A gantry's carriage is driven along a steel box beam by a rack and pinion. This part is the seat between rack and beam.

Datum: the rack's left end (x), its back face (y, positive away from the teeth) and the beam's top (z).

- Rack: 1,500 long, 29 x 29. Its M8 screws stand at y = -9, eight of them from x = 90 at a pitch of 190, with an 8 mm dowel at x = 750.
- The rack's underside lies at z = 5.5, level with the seats of the rails.
- Pinion: its tips reach y = -23 and go down to z = 5.
- A strip 5.5 wide stands behind the rack's back and aligns it.
- Beam: S235, wall 6, too long to be milled. Our grinder takes 0.5 off a face.
- Thrust: 4.3 kN at peak, either way.
- 120 a year.

The seat has to be straight over 1,500 mm on a beam that can't be milled. So it is a separate flat bar of S235, 25 x 6, sawn to length, welded on and then ground. A raw tube may be bowed by 0.15% of its length, which comes to over 1 mm along the rack, and grinding takes off only 0.5. So the bar must not follow the tube: it is clamped in a flat, straight jig while the tube is shimmed and welded to it, and the weldment is straightened to 0.3 mm before it is ground.

Grinding takes the seat from 6 to 5.5 mm. The 5.5 mm behind the rack's back stays as rolled and carries the aligning strip.

Toward the teeth the seat ends at y = -19.5. The pinion's face dips 0.5 mm below the rack's underside and its tips reach y = -23, so 3.5 mm stay free.

Eight M8 threads and the 8 mm dowel hole go right through. The pad alone gives only 5.5 mm of thread, so pad and beam wall are tapped together for 11.5 mm. If the dowel takes all the thrust, its shear is 4,300 / 50.3 = 85 MPa.

CAD program (CadQuery, mm):

```python
"""X rack pad."""

import cadquery as cq

SHOULDER_W = 5.5
PAD_BAR, PAD_T = 6, 5.5  # as welded on, and as ground
X_RACK_PAD_W = 25
RACK_DOWEL = 750  # one pin takes the thrust
RACK_LENGTH = 1500
SCREW, DOWEL, BACK = 8, 8, 9  # screw, dowel, distance from the back
FIRST, PITCH, COUNT = 90, 190, 8  # rack screws

width = X_RACK_PAD_W
edge = 0
rear = edge + SHOULDER_W - width
screws = [(FIRST + PITCH * k, -BACK) for k in range(COUNT)]

piece = (
    cq.Workplane("YZ")
    .polyline([
        (rear, 0),
        (edge + SHOULDER_W, 0),
        (edge + SHOULDER_W, PAD_BAR),
        (edge, PAD_BAR),
        (edge, PAD_T),
        (rear, PAD_T),
    ])
    .close()
    .extrude(RACK_LENGTH)
)

top = cq.Workplane("XY", origin=(0, 0, PAD_T))
piece = piece.copyWorkplane(top).pushPoints(screws).hole(SCREW)
piece = piece.copyWorkplane(top).pushPoints([(RACK_DOWEL, -BACK)]).hole(DOWEL)

result = piece
```
